Each arm of a six-rotor drone starts with a fixed inner length, between the body and a folding joint.

- Datum: the inner end, on the arm's axis.
- The body fitting grips from 0 to 56 mm and the joint fitting from 166 to 216 mm. Both have bonded seats of 40.3 mm bore.
- 4 mm blind rivets enter from both sides, level with the axis, at 28 and 199 mm.
- A cable socket with a 35.7 mm flange is bonded into the outer end. Two 5.5 mm leads and one 3 mm lead run through.
- The rotor stands 866 mm from the datum and lifts with up to 294 N.
- Outdoors, with farm chemicals.
- 600 a year are needed.

Bending decides this piece. It peaks where the tube leaves the body fitting: 294 N × (866 − 56) mm = 238 N m.

A 40 × 2 mm drawn tube in 6061-T6 has a section modulus of 2,160 mm³, so it sees 110 MPa against 240 MPa yield. A 1.5 mm wall would see 141 MPa. A 2.5 mm wall would shut out the 35.7 mm socket, which has 0.15 mm all round in the 36 mm bore.

The tube is sawn to 216 mm, so it fills both seats. Its 4.1 mm rivet holes run through both side walls at mid-height, where lift puts almost no bending stress. Anodising protects it from the chemicals.

The part in build123d (millimetres):

```python
"""Stub tube."""

from build123d import *

TUBE_D, TUBE_WALL = 40, 2
ROOT_FROM = 134
ROOT_L = 56
FOLD_AT = 365
SEAT_AT = 15
INNER_RIVET = -32
RIVET_HOLE = 4.1
STUB_L = FOLD_AT - SEAT_AT - ROOT_FROM
LOW = (Align.CENTER, Align.CENTER, Align.MIN)
NORTH = (0, 1, 0)


def aim(at, along):
    """A place whose z points along the given way."""
    return Plane(origin=at, z_dir=along).location


def peg(at, along, d, length, mode=Mode.ADD):
    with Locations(aim(at, along)):
        Cylinder(d / 2, length, align=LOW, mode=mode)


def bore(at, along, d, depth):
    peg(at, along, d, depth, Mode.SUBTRACT)


STUB_HOLES = [(ROOT_L / 2, NORTH, RIVET_HOLE), (FOLD_AT + INNER_RIVET - ROOT_FROM, NORTH, RIVET_HOLE)]
d = TUBE_D
wall = TUBE_WALL
length = STUB_L
holes = STUB_HOLES

with BuildPart() as piece:
    with BuildSketch():
        Circle(d / 2)
        Circle(d / 2 - wall, mode=Mode.SUBTRACT)
    extrude(amount=length)
    for z, way, hole in holes:
        bore(Vector(0, 0, z) - Vector(way) * d, way, hole, 2 * d)

result = piece.part
```
